- Holds one end of a fixed gear pin in a glass-filled plastic housing, and gives the gear a face to run against.
- Four per servo: 200,000 a year.
- Datum: the running face, depth measured into the housing; mm.
- Pin: hardened roller, 2.0 across, enters at least 1.6 deep from the running face. It must push in and pull out by hand tools, and be found blind during assembly.
- Housing: a round boss 5.2 across; its surface lies 0.2 below the running face. In one of the four places the motor's pocket cuts into the boss: from 1.2 deep on, it passes 1.85 from the pin's axis.
- Gear: turns on the running face at up to 6,000 rpm, greased.
- Worst side load from the pin: 245 N.
- It must not creep out of the plastic.

A bare 2 mm pin would have 1.4 mm of its length in the plastic and press it with 245 / (2 × 1.4) = 88 MPa. A bush 3 mm across, moulded into the housing, brings that down to 51 MPa and still leaves 1.1 mm of plastic round it in the boss. Beside the motor's pocket only 0.35 mm is left on that side, over the last 0.6 mm of the bush, so it can't grow thicker there.

C360 brass turns fast and runs well against a steel gear. At 200,000 a year the bush should leave the lathe finished, so turning, grooving and reaming are done in one chucking from rod.

It is 1.8 mm long, which puts 1.6 mm in the plastic and 0.2 mm proud for the gear. The bore is 2.0 mm H7, a push fit on the roller. A 60° mouth, 2.36 mm wide, at the running face catches the pin's end. A groove 0.6 mm wide and 0.15 mm deep round the middle fills with plastic and keys the bush against creeping out.

The part in build123d (millimetres):

```python
"""Pin bush. Its buried end is at z = 0 and its running face, the datum for depths, at z = 1.8."""

from build123d import *

PIN_D = 2
BUSH_D, BUSH_L = 3, 1.8
BUSH_BORE = PIN_D  # H7, a push fit for the roller, which must come out again
BORE_MOUTH, MOUTH_ANGLE = 2.36, 60  # the lead-in for a pin
BUSH_GROOVE_D, BUSH_GROOVE_W = 2.7, 0.6  # keys the bush in the plastic


def section(*points):
    """A half section in radius and height, to be revolved about Z."""
    with BuildSketch(Plane.XZ) as sketch:
        Polygon(*points, align=None)
    return sketch.sketch


def bush_profile():
    """The bush's outline as (diameter, height)."""
    low, high = (BUSH_L - BUSH_GROOVE_W) / 2, (BUSH_L + BUSH_GROOVE_W) / 2
    return [(BUSH_D, 0), (BUSH_D, low), (BUSH_GROOVE_D, low), (BUSH_GROOVE_D, high), (BUSH_D, high), (BUSH_D, BUSH_L)]


def bush_body():
    with BuildPart() as body:
        revolve(section((0, 0), *((d / 2, z) for d, z in bush_profile()), (0, BUSH_L)), Axis.Z)
    return body.part


with BuildPart() as bush:
    add(bush_body())
    with Locations((0, 0, BUSH_L)):
        CounterSinkHole(BUSH_BORE / 2, BORE_MOUTH / 2, counter_sink_angle=MOUTH_ANGLE)

result = bush.part
```
